Tools of a medical robot arm, 3 kg at most, are put on by hand and turned clockwise to lock; this part guides and stops them. Heights are from the arm's flange face, angles from the middle of one lug. The flange has a 31.5 mm recess, four M6 threads at 45° and every 90°, and a 6 mm dowel at −90°, 5 mm high, all five on a 50 mm circle. Above, from 7 mm, lies a plate with two opposite lugs 40° wide, held by M2.5 screws on a 55 mm circle at 0°, 65°, 180° and −115°. A contact block 22 mm across fills the centre; its 1 mm O-ring, in a groove 20.8 mm across and 1 mm up, seals against this part's bore. A surrounding collar leaves a 67 mm circle free. The tool's two sprung tabs are 37.4 mm across, one thicker than the other. Two 5 mm spring plungers at 0° and 180°, 19.5 mm out, lock them; they are 9.5 mm long, and the flange has a clearance hole 6.5 mm deep under each. 100 a year.

The tabs need a way in, a path under the lugs and an end. All three are cut from above into a disc 66 mm across and 7 mm thick. The disc is turned from 7075, whose hardness suits rubbing tabs, then milled from the tool's side and anodised.

Two entries, 4.5 mm deep, lead into ways 45 mm across that end at solid stops. One way is 2.5 mm deep and the other 3.5 mm. The thicker tab passes only the deeper one, so a tool fits one way round.

A 31.47 mm pilot centres the part. The dowel must not fight it, so it stands in a slot 6.03 mm wide with 0.5 mm of play each way along the radius, and only prevents turning. Low M6 heads sink into 4.2 mm counterbores. Their edges are 19.75 mm from the axis, and the tabs reach only 18.7 mm. The centre bore is 22.4 mm.

The model, in FreeCAD:

```python
"""Latch body. The arm's flange face lies at z = 42, the tool comes from +z, and the lug from which the brief counts its angles has its middle at 122 degrees.
A tool's two sprung tabs, 37.4 across, go into the entries and turn clockwise, under the ramped backs of the face plate's lugs and up to the stops.
One tab is thicker and passes only the deeper way, so a tool goes on one way round. The lock pins then rise into scallops in the tabs' rims.
To let go, a loose collar on the tool pushes two pins of 1.5 through the holes in the lugs. They pass outside the tabs,
and hold the lock pins down while the tool turns in its collar."""

import math
import FreeCAD as App
import Part
from FreeCAD import Vector

SLIP = 0.03  # comes off a register
FREE = 0.4  # play on a diameter that must not centre
LEAD_IN = 0.5
EDGE_BREAK = 0.3
CLEAR_M6 = 6.6
FLANGE_FACE = 42
# ISO 9409-1-50-4-M6
ISO_CIRCLE = 50
ISO_PILOT = 31.5
ISO_DOWEL = 6
LATCH_TOP = 49
LATCH = 66  # its diameter, inside the surrounding collar
# for the flange's dowel, with this play each way along the radius
LATCH_SLOT_WIDTH = ISO_DOWEL + SLIP
LATCH_SLOT_PLAY = 0.5
LUG_ANGLE = 122
LUG_SPAN = 40
BAYONET_CORNER = 2.2
ENTRY_DEPTH = 4.5
# under the lugs; each ends at a stop of so many degrees
WAYS_D = 45
WAYS_DEPTHS = (2.5, 3.5)
WAYS_STOP = 8
ENTRY_RADIUS = 16.75
ENTRY_WIDTH = 8
ENTRY_FROM_LUG = 48
ENTRY_SPAN = 50
LOCK_PIN_D = 5
FACE_SCREWS_CIRCLE = 55
FACE_SCREWS_ANGLES = (7, 122, 187, 302)
FACE_THREAD = 2.5
RELEASE_HOLES_CIRCLE = 39
CONTACT_BLOCK_D = 22


def polar(radius, angle, z=0):
    return Vector(radius * math.cos(math.radians(angle)), radius * math.sin(math.radians(angle)), z)


def circle_of(diameter, angles):
    return [polar(diameter / 2, angle) for angle in angles]


def spread(count, first=0):
    return [first + 360 * k / count for k in range(count)]


def corners(profile):
    """The outline of a half section given as (diameter, z) or (diameter, z, chamfer)."""
    outline = []
    for before, (d, z, *chamfer), after in zip([profile[-1], *profile], profile, [*profile[1:], profile[0]]):
        for other in (before, after) if chamfer else ():
            share = chamfer[0] / math.hypot((other[0] - d) / 2, other[1] - z)
            outline.append((d + (other[0] - d) * share, z + (other[1] - z) * share))
        outline += [] if chamfer else [(d, z)]
    return outline


def half_section(profile):
    """The face to revolve about the z axis."""
    points = [Vector(d / 2, 0, z) for d, z in corners(profile)]
    return Part.Face(Part.makePolygon(points + points[:1]))


def arc_slot(radius, width, middle, span, z):
    """A slot with round ends along a circle about the axis."""
    first, last = middle - span / 2, middle + span / 2
    inner, outer = radius - width / 2, radius + width / 2
    arcs = [
        Part.Arc(polar(outer, first, z), polar(outer, middle, z), polar(outer, last, z)),
        Part.Arc(polar(outer, last, z), polar(radius, last, z) + polar(width / 2, last + 90), polar(inner, last, z)),
        Part.Arc(polar(inner, last, z), polar(inner, middle, z), polar(inner, first, z)),
        Part.Arc(polar(inner, first, z), polar(radius, first, z) + polar(width / 2, first - 90), polar(outer, first, z)),
    ]
    return Part.Face(Part.Wire([arc.toShape() for arc in arcs]))


def holes(d, spots, top, bottom):
    return [Part.makeCylinder(d / 2, top - bottom, spot + Vector(0, 0, bottom)) for spot in spots]


ISO_ANGLES = spread(4, LUG_ANGLE + 45)
ISO_DOWEL_ANGLE = LUG_ANGLE - 90
LOCK_SPOTS = circle_of(RELEASE_HOLES_CIRCLE, (LUG_ANGLE, LUG_ANGLE + 180))
LATCH_PILOT = 6


def latch_body_profile():
    pilot, face, bore = ISO_PILOT - SLIP, FLANGE_FACE, CONTACT_BLOCK_D + FREE
    return [(bore, face - LATCH_PILOT, LEAD_IN), (pilot, face - LATCH_PILOT, LEAD_IN), (pilot, face), (LATCH, face, EDGE_BREAK), (LATCH, LATCH_TOP, EDGE_BREAK), (bore, LATCH_TOP)]


LOW_HEAD = 4  # DIN 7984 M6


def latch_body_holes():
    bolts, face = circle_of(ISO_CIRCLE, ISO_ANGLES), FLANGE_FACE
    return (holes(CLEAR_M6, bolts, LATCH_TOP, face)
            + holes(10.5, bolts, LATCH_TOP, LATCH_TOP - LOW_HEAD - 0.2)
            + holes(FACE_THREAD, circle_of(FACE_SCREWS_CIRCLE, FACE_SCREWS_ANGLES), LATCH_TOP, face)
            + holes(LOCK_PIN_D, LOCK_SPOTS, LATCH_TOP, face))


def latch_slot():
    """The pilot centres the latch body; the dowel, in a radial slot, only keeps it from turning."""
    r, z = LATCH_SLOT_WIDTH / 2, FLANGE_FACE
    near, far = ISO_CIRCLE / 2 - LATCH_SLOT_PLAY, ISO_CIRCLE / 2 + LATCH_SLOT_PLAY
    outline = Part.Wire([
        Part.LineSegment(Vector(near, -r, z), Vector(far, -r, z)).toShape(),
        Part.Arc(Vector(far, -r, z), Vector(far + r, 0, z), Vector(far, r, z)).toShape(),
        Part.LineSegment(Vector(far, r, z), Vector(near, r, z)).toShape(),
        Part.Arc(Vector(near, r, z), Vector(near - r, 0, z), Vector(near, -r, z)).toShape(),
    ])
    slot = Part.Face(outline).extrude(Vector(0, 0, LATCH_TOP - FLANGE_FACE))
    return slot.rotated(Vector(0, 0, 0), Vector(0, 0, 1), ISO_DOWEL_ANGLE)


def latch_entries():
    span = ENTRY_SPAN - math.degrees(ENTRY_WIDTH / ENTRY_RADIUS)
    return [(ENTRY_RADIUS, ENTRY_WIDTH, LUG_ANGLE + ENTRY_FROM_LUG + side, span) for side in (0, 180)]


def latch_ways():
    """The angles at which each way begins, at its stop, and ends, at the back of the other's; and its depth."""
    return [(LUG_ANGLE + side - LUG_SPAN / 2 + WAYS_STOP, LUG_ANGLE + side + 180 - LUG_SPAN / 2, depth) for side, depth in zip((0, 180), WAYS_DEPTHS)]


def latch_way(start, end, depth):
    """A sector from the axis, with its two outer corners rounded."""
    bottom = LATCH_TOP - depth
    sector = Part.makeCylinder(WAYS_D / 2, depth, Vector(0, 0, bottom), Vector(0, 0, 1), end - start)
    outer_corners = [e for e in sector.Edges
                     if abs(e.CenterOfMass.z - bottom - depth / 2) < 0.01
                     and math.hypot(e.CenterOfMass.x, e.CenterOfMass.y) > 1]
    sector = sector.makeFillet(BAYONET_CORNER, outer_corners)
    return sector.rotated(Vector(0, 0, 0), Vector(0, 0, 1), start)


latch = half_section(latch_body_profile()).revolve(Vector(0, 0, 0), Vector(0, 0, 1), 360)
for start, end, depth in latch_ways():
    latch = latch.cut(latch_way(start, end, depth))
for entry in latch_entries():
    latch = latch.cut(arc_slot(*entry, LATCH_TOP - ENTRY_DEPTH).extrude(Vector(0, 0, ENTRY_DEPTH)))
for hole in latch_body_holes():
    latch = latch.cut(hole)
latch = latch.cut(latch_slot())

result = latch.removeSplitter()
Part.show(result)
```
